On a gantry's deck, a carriage drives itself along a toothed rack. Fitters work behind it. Keep their fingers away from the turning pinion, from behind and from both sides.

Datum: the lower rear edge of the carriage's 30 mm plate, in line with the pinion, before 2 mm is milled off the plate's underside.
- Pinion: 70 mm over the teeth, upright axis 93 mm forward.
- Deck: 69 mm below. The guard moves over it and must not rub.
- The bar that carries the rack begins 120 mm forward; its top is 55 mm below the datum. The rack on it is 30 mm high and lies 122 to 152 mm forward.
- The plate's rear edge has two M6 threads, 60 mm to either side and 15 mm up.
- A cable chain passes 15 mm behind the edge, 70 mm high on the deck. Over the last metre of travel at one end, none lies there.

The guard comes off for greasing. 20 a year.

A U of sheet steel closes the rear, and both sides as far as the rack; the open side faces the rack. I cut it from 2 mm DC01 and fold it twice, with 2 mm inside radii.

It is 200 mm wide outside, which leaves 63 mm between each wing and the teeth. The wings run forward to 118 mm, 2 mm short of the rack's bar. The sheet hangs 64 mm below the datum, so the gap to the deck is 5 mm: too small for a finger, enough not to rub.

The rear wall continues upward as a tongue, 180 mm wide and 30 mm high, flat against the plate's edge. Two 6.6 mm holes in it take the M6 screws from behind, so the guard comes off without touching the drive. It draws out to the rear, so the carriage is first run to the end where no chain lies behind it. Sheet and low screw heads together stay well inside the 15 mm to the chain.

Wings that end there do not keep fingers out from the sides. The teeth reach 128 mm forward, 10 mm further, and between rack and plate a gap 27 mm high stays open: a finger that comes along the top of the rack is 65 mm from the teeth as it passes the wing. So each wing has an ear at its top, which runs on over the rack to 155 mm forward. The ears' lower edge is 20 mm below the datum, 5 mm above the rack, so they draw out over it with the guard.

That leaves the way round in front of the ears. A front wall on the guard would catch on the pinion's hub as it draws out, so I ask the carriage's designer for a bar that stays under the plate: 20 mm square, 184 mm long, 145 to 165 mm forward. It leaves 7 mm above the rack and 6 mm beside each ear, too small for a finger, and it passes between the guide's blocks, 188 mm apart, when the carriage goes on. Two M6 x 25 screws with their heads sunk 7 mm hold it from below and go in before that. The plate needs threads for them, 14 mm deep in its milled underside, 60 mm to either side and 155 mm forward. One block's grease nipple points inward and leaves only 178 mm of the 188, so the bar would hit it: before the carriage goes on, the nipple changes places with the plug in that block's outer end.

The part in FreeCAD (millimetres):

```python
"""Pinion guard. Hangs on the rear edge of the saddle, the carriage's 30 mm plate; its wings reach under the saddle toward the rack.
The wings' ears close the gap over the rack from the sides; a bar under the saddle, a piece of the carriage, closes it from the front.

The brief's datum lies at x = 0, y = -200, z = 0; forward is -y, up is +z.
"""

import FreeCAD as App
import Part
from FreeCAD import Vector

CLEAR = {3: 3.4, 4: 4.5, 5: 5.5, 6: 6.6, 8: 9, 10: 11, 12: 13.5, 16: 17.5, 20: 22}
FOOT_TOP_Z = 1240
JOINT_T = 25
POST_L = 1310
POST_Z = FOOT_TOP_Z + 2 * JOINT_T
GIRDER_H = 400
BEAM_Z = POST_Z + POST_L + 2 * JOINT_T
BEAM_TOP = BEAM_Z + GIRDER_H
DECK_T = 6
DECK_Y = (-318, 920)
DECK_Z = BEAM_TOP + DECK_T
SEAT_T = 20
BLOCK_H = 55
SHEET_T = 2
SHEET_R = 2
SADDLE_T = 30
SADDLE_Y = -200
SADDLE_Z = BEAM_TOP + SEAT_T + BLOCK_H
GUARD, GUARD_SCREWS, GUARD_GAP = 200, (-60, 60), 5  # round the cross pinion
EAR_TIP, EAR_LOW = -355, -20  # the wings' ears reach over the rack, 5 above it
Y = Vector(0, 1, 0)

low, half, tip = DECK_Z + GUARD_GAP - SADDLE_Z, GUARD / 2, DECK_Y[0]


def block(half_width, rear, radius):
    """A block from the ears' tips to the rear, from low up to z = 0, with its upright rear edges rounded."""
    box = Part.makeBox(2 * half_width, rear - EAR_TIP, -low, Vector(-half_width, EAR_TIP, low))
    edges = [e for e in box.Edges
             if abs(e.CenterOfMass.y - rear) < 0.01 and abs(e.CenterOfMass.z - low / 2) < 0.01]
    return box.makeFillet(radius, edges)


# the folded sheet
outside = block(half, SADDLE_Y + SHEET_T, SHEET_R + SHEET_T)
inside = block(half - SHEET_T, SADDLE_Y, SHEET_R)
part = outside.cut(inside)

# room for the rack and its bar
part = part.cut(Part.makeBox(GUARD, tip - EAR_TIP, EAR_LOW - low, Vector(-half, EAR_TIP, low)))

# the tab on the saddle's rear edge, its top corners rounded
tab = Part.makeBox(GUARD - 20, SHEET_T, SADDLE_T, Vector(10 - half, SADDLE_Y, 0))
corners = [e for e in tab.Edges
           if abs(e.CenterOfMass.z - SADDLE_T) < 0.01 and abs(e.CenterOfMass.y - SADDLE_Y - SHEET_T / 2) < 0.01]
part = part.fuse(tab.makeFillet(4, corners)).removeSplitter()

for x in GUARD_SCREWS:
    part = part.cut(Part.makeCylinder(CLEAR[6] / 2, SHEET_T + 2, Vector(x, SADDLE_Y - 1, SADDLE_T / 2), Y))

result = part
Part.show(result)
```
